On the hydraulic pump of an underwater vehicle, one port sends pilot oil to another on the same face.

- Datum: the tube stop in the lower port's fitting. The upper port's stop is 120 mm directly above. Both fittings face the same way, square to the pump.
- Fittings: cutting-ring type for 10 mm tube. Each nut ends 16 mm out from its stop and needs straight tube.
- Pressure: 210 bar.
- The ports' spacing can vary by about a millimetre from pump to pump, and the joints must not leak for it.
- Surroundings: sea water and pump vibration.
- Quantity: 12 a year.

A hose would do, but a bent tube has no rubber to age and needs no swaged ends. I use 316 tube, 10 × 1.5 mm. At 210 bar the hoop stress is 21 × 10 / (2 × 1.5) = 70 MPa, about a third of its yield.

The shape is a flat U with two 90° bends of 30 mm centre-line radius, three times the tube's diameter. Both ends point the same way, so the pipe goes into its fittings with one straight push.

The legs are 149 mm long to the corner, more than the nuts need, to make the U soft. A spacing error of 1 mm then loads each joint sideways with about 0.1 kN. Legs of 60 mm would make that more than 1 kN.

CAD program (CadQuery, mm):

```python
"""Pilot pipe."""

import cadquery as cq

PUMP_AT = (450, 320)
PIPE_D, PIPE_WALL, PIPE_R = 10, 1.5, 30
PUMP_HALF = 55
PUMP_PORTS = (50, 100, 220)
PILOT_BEND = 236
FITTING_SEAT = 10  # from a port's face to the end of its pipe

run = PUMP_AT[0] - PUMP_HALF - FITTING_SEAT - PILOT_BEND
rise = PUMP_PORTS[2] - PUMP_PORTS[1]

path = (
    cq.Workplane("XZ")
    .moveTo(0, 0)
    .lineTo(-run + PIPE_R, 0)
    .tangentArcPoint((-PIPE_R, PIPE_R), relative=True)
    .lineTo(-run, rise - PIPE_R)
    .tangentArcPoint((PIPE_R, PIPE_R), relative=True)
    .lineTo(0, rise)
)

result = (
    cq.Workplane("ZY")
    .circle(PIPE_D / 2)
    .circle(PIPE_D / 2 - PIPE_WALL)
    .sweep(path)
)
```
